- Front end frame of a stepper motor: carries the front bearing and bolts the motor to its host.
- Datum: stator's front face, forward positive; mounting face at 11 mm.
- Host: pilot 38.1 ±0.03 mm, 1.6 mm high; four 5 mm holes on a 47.14 mm square, M4 nuts behind; face within 57 mm square.
- Stator: 35 H6 bore; rotor starts 2.25 mm inside it, air gap 0.06 mm. Bearing seat true to the bore within 0.02 mm.
- A spring holds this part 0.86 mm off until clamped; it must be centred by then.
- Bearing 22 × 7 mm, from 1 to 8 mm; inner ring 12.5 mm, shaft 8 mm.
- Winding insulation: octagon 25.3 mm from axis to flat, 5.8 mm high, free inside radius 19.3 mm.
- Four M3 pan-head screws (head 5.5 × 2 mm) on 32 × 50 mm, heads below the mounting face.
- Loads: 122 N radial, 45 N forward, 1.26 N m.
- 200,000 a year.

Centring decides this part, because the air gap is only 0.06 mm. The bearing boss runs on into a 34.99 mm spigot, 1.7 mm long. With the bell still 0.86 mm off, it is already 0.84 mm into the bore, 0.3 mm of which is lead-in.

At 200,000 a year a die casting in A380 pays, with 1.5 degrees of draft outside and 3 inside. Pilot, spigot and the 22.01 mm pocket are turned. The flange corners are skimmed to 76.6 mm in the pilot's set-up, and the second set-up grips them there, so both sides run true.

The winding room is an octagon, 26 mm to the flat and 7.5 mm deep, which clears the insulation by 0.7 mm at the mouth and leaves a 3.5 mm floor. A 17 mm relief behind the bearing keeps the inner ring from rubbing. The body's corners are recessed behind a 5 mm flange for the nuts. The screw heads sit in pockets 2.7 mm deep, open to the flange's edge, 0.7 mm below the face.

CAD program (build123d, mm):

```python
"""Front bell."""

import math
from build123d import *

SIDE = 56.4  # NEMA 23 square
FRONT = 11  # front bell
RECESS = 19  # from the centre lines to the corner recesses
RECESS_R = 5
EDGE_R = 2
FLANGE = 5
FLANGE_R = 3
GRIP_D = 76.6  # the flange's corners are skimmed with the pilot, and hold the bell while its bearing pocket is bored
MOUNT_PITCH = 47.14  # NEMA 23
MOUNT_D = 5
PILOT_D = 38.1  # NEMA 23
PILOT_H = 1.6
OPENING_D = 10  # round the shaft
TIE_X, TIE_Y = 32, 50
TIE_HOLE = 3.4
HEAD_POCKET_W, HEAD_POCKET_H, HEAD_POCKET_R = 7.2, 2.7, 0.5
HEAD_POCKET_DRAFT = 5
BORE = 35
POLES = 8
POLE_ANGLE = 360 / POLES
BEARING_D = 22
BEARING_W = 7
BEARING_GAP = 1  # from the stack's end to the bearing
DRAFT_OUT, DRAFT_IN = 1.5, 3  # of the casting dies
CAST_R = 0.8
FRONT_ROOM, FRONT_ROOM_H = 26, 7.5  # octagon round the coil heads, axis to flat
ROOM_R = 3
BOSS_D = 35.8
SPIGOT_D, SPIGOT_H, SPIGOT_RELIEF = BORE - 0.01, 1.7, 0.3  # h6, centres the bell in the stator's bore, H6, and has entered it before the wave washer bears
POCKET_D = BEARING_D + 0.01  # H7
FRONT_POCKET = BEARING_GAP + BEARING_W
RELIEF_D, RELIEF_H = 17, 0.5  # clears the inner ring
LEAD_IN = 0.3  # of bores and spigots; also breaks the flange's edge


def polar(radius, angle):
    return radius * math.cos(math.radians(angle)), radius * math.sin(math.radians(angle))


def turned(point, angle):
    """A point (x, y, ...) turned about the axis."""
    c, s = polar(1, angle)
    return (point[0] * c - point[1] * s, point[0] * s + point[1] * c, *point[2:])


def outline_corners(grow=0):
    side, recess = SIDE / 2 + grow, RECESS + grow
    corner = [(side, recess, EDGE_R + grow), (recess, recess, RECESS_R - grow), (recess, side, EDGE_R + grow)]
    return [turned(p, a) for a in range(0, 360, 90) for p in corner]


def rounded_polygon(corners, plane=Plane.XY):
    with BuildSketch(plane) as shape:
        Polygon(*[c[:2] for c in corners], align=None)
        for x, y, radius in corners:
            if radius:
                fillet(shape.vertices().sort_by_distance((x, y, 0))[0], radius)
    return shape.sketch


def octagon(flat, radius, plane=Plane.XY):
    with BuildSketch(plane) as shape:
        RegularPolygon(flat, POLES, major_radius=False, rotation=POLE_ANGLE / 2)
        if radius:
            fillet(shape.vertices(), radius)
    return shape.sketch


def facing_down(height):
    return Plane((0, 0, height), x_dir=(1, 0, 0), z_dir=(0, 0, -1))


TIES = [(i * TIE_X / 2, k * TIE_Y / 2) for i in (-1, 1) for k in (-1, 1)]
MOUNTS = [(i * MOUNT_PITCH / 2, k * MOUNT_PITCH / 2) for i in (-1, 1) for k in (-1, 1)]


def discs(places, diameter, height=0):
    with BuildSketch(Plane.XY.offset(height)) as shape:
        with Locations(places):
            Circle(diameter / 2)
    return shape.sketch


def half_section(points):
    """A section (radius, z) to revolve about the axis."""
    with BuildSketch(Plane.XZ) as section:
        Polygon(*points, align=None)
    return section.sketch


def boss_radius(z):
    return BOSS_D / 2 + flare(z, DRAFT_IN)


def boss_section(floor):
    """A bell's bearing boss, with the spigot that enters the stator's bore."""
    spigot = SPIGOT_D / 2
    return half_section([(0, -SPIGOT_H), (spigot - LEAD_IN, -SPIGOT_H), (spigot, LEAD_IN - SPIGOT_H), (spigot, SPIGOT_RELIEF),
                         (boss_radius(SPIGOT_RELIEF), SPIGOT_RELIEF), (boss_radius(floor), floor), (0, floor)])


def pocket_section(floor):
    pocket = POCKET_D / 2
    return half_section([(0, -SPIGOT_H), (pocket + LEAD_IN, -SPIGOT_H), (pocket, LEAD_IN - SPIGOT_H), (pocket, floor), (0, floor)])


def room_floor_edges(part, floor):
    return part.faces().filter_by(Plane.XY).filter_by_position(Axis.Z, floor - 0.01, floor + 0.01).edges()


def flare(height, draft):
    return height * math.tan(math.radians(draft))


def head_pockets(stock=0):
    """Pockets for the tie screws' heads, open to the flange's edge."""
    with BuildPart() as pockets:
        with BuildSketch(facing_down(FRONT + stock)):
            with GridLocations(TIE_X, TIE_Y + HEAD_POCKET_W, 2, 2):
                SlotCenterToCenter(HEAD_POCKET_W, HEAD_POCKET_W + 2 * flare(stock, HEAD_POCKET_DRAFT), rotation=90)
        extrude(amount=HEAD_POCKET_H + stock, taper=HEAD_POCKET_DRAFT)
        fillet(pockets.edges().group_by(Axis.Z)[0], HEAD_POCKET_R)
    return pockets.part


with BuildPart() as bell:
    with BuildSketch(facing_down(FRONT)):  # flange
        RectangleRounded(SIDE, SIDE, FLANGE_R)
    extrude(amount=FLANGE, taper=DRAFT_OUT)
    extrude(rounded_polygon(outline_corners(), facing_down(FRONT)), amount=FRONT, taper=DRAFT_OUT)
    chamfer(bell.edges().group_by(Axis.Z)[-1], LEAD_IN)
    extrude(discs([(0, 0)], GRIP_D), amount=FRONT, mode=Mode.INTERSECT)
    extrude(octagon(FRONT_ROOM, ROOM_R), amount=FRONT_ROOM_H, taper=DRAFT_IN, mode=Mode.SUBTRACT)
    revolve(boss_section(FRONT_ROOM_H), Axis.Z)
    fillet(room_floor_edges(bell, FRONT_ROOM_H), CAST_R)
    with BuildSketch(Plane.XY.offset(FRONT)):  # pilot
        Circle(PILOT_D / 2)
    extrude(amount=PILOT_H)
    revolve(pocket_section(FRONT_POCKET), Axis.Z, mode=Mode.SUBTRACT)
    extrude(discs([(0, 0)], RELIEF_D, FRONT_POCKET), amount=RELIEF_H, mode=Mode.SUBTRACT)
    with Locations((0, 0, FRONT + PILOT_H)):
        Hole(OPENING_D / 2)
    chamfer(bell.edges().group_by(Axis.Z)[-1], LEAD_IN)
    add(head_pockets(), mode=Mode.SUBTRACT)
    with Locations([(x, y, FRONT - HEAD_POCKET_H) for x, y in TIES]):
        CounterSinkHole(TIE_HOLE / 2, TIE_HOLE / 2 + LEAD_IN, counter_sink_angle=90)
    with Locations([(x, y, FRONT) for x, y in MOUNTS]):
        CounterSinkHole(MOUNT_D / 2, MOUNT_D / 2 + LEAD_IN, counter_sink_angle=90)

result = bell.part
```
